Two of these soft rings seal the ball of a one-inch valve, one on each side, so we need 20,000 a year. Measured from the ball's centre along the pipe, the ring sits in a 34 mm pocket whose floor is at 19 mm and opens into the 25 mm pipe bore. The polished ball is 42 mm across and floats: when shut, 63 bar of water, oil or gas presses it onto this ring, at -10 to 70 °C. A slot in the ball then lies along the pipe, and begins 15.3 mm from the pipe's axis. Closing the valve body moves each pocket floor about 0.15 mm towards the ball, and the ring has to turn that into a lasting preload.

PTFE slides on the ball with little friction and stands all three fluids. It can't be injection moulded, so I turn the ring from sintered tube.

The ring is 34 mm outside and 25.5 mm inside, clear of the flow. Its front face lies 14.7 mm from the ball's centre, so the spherical face ends at a radius of 15.0 mm and stays 0.3 mm inside the ball's slot. The sphere is cut 0.02 mm under the ball's radius for contact from the start.

A solid ring would take the 0.15 mm draw as plain compression and soon creep. I relieve the back by 0.2 mm inside 30 mm diameter. Only the outer heel then stands on the pocket floor, and the lip bends like a spring. Under full pressure the lip can settle on the floor.

The line pushes with 6.3 x π x 15² = 4.5 kN on 193 mm² of projected face, or 23 MPa. That is high for plain PTFE, even held in a pocket, so creep has to be tested.

CAD program (FreeCAD, mm):

```python
"""Seat."""

import FreeCAD as App
import Part
from FreeCAD import Vector

BALL_R = 21
SEAT_D = 34
SEAT_BORE = 25.5
SEAT_X = (14.7, 19)
PTFE_SQUEEZE = 0.04
SEAT_HEEL_D, SEAT_RELIEF = 30, 0.2  # the back is relieved inside its heel, so that the lip springs

base = Vector(0, 0, SEAT_X[0])
height = SEAT_X[1] - SEAT_X[0]

seat = Part.makeCylinder(SEAT_D / 2, height, base)
seat = seat.cut(Part.makeCylinder(SEAT_BORE / 2, height, base))
seat = seat.cut(Part.makeSphere(BALL_R - PTFE_SQUEEZE / 2))
seat = seat.cut(Part.makeCylinder(SEAT_HEEL_D / 2, SEAT_RELIEF, Vector(0, 0, SEAT_X[1] - SEAT_RELIEF)))

result = seat
Part.show(result)
```
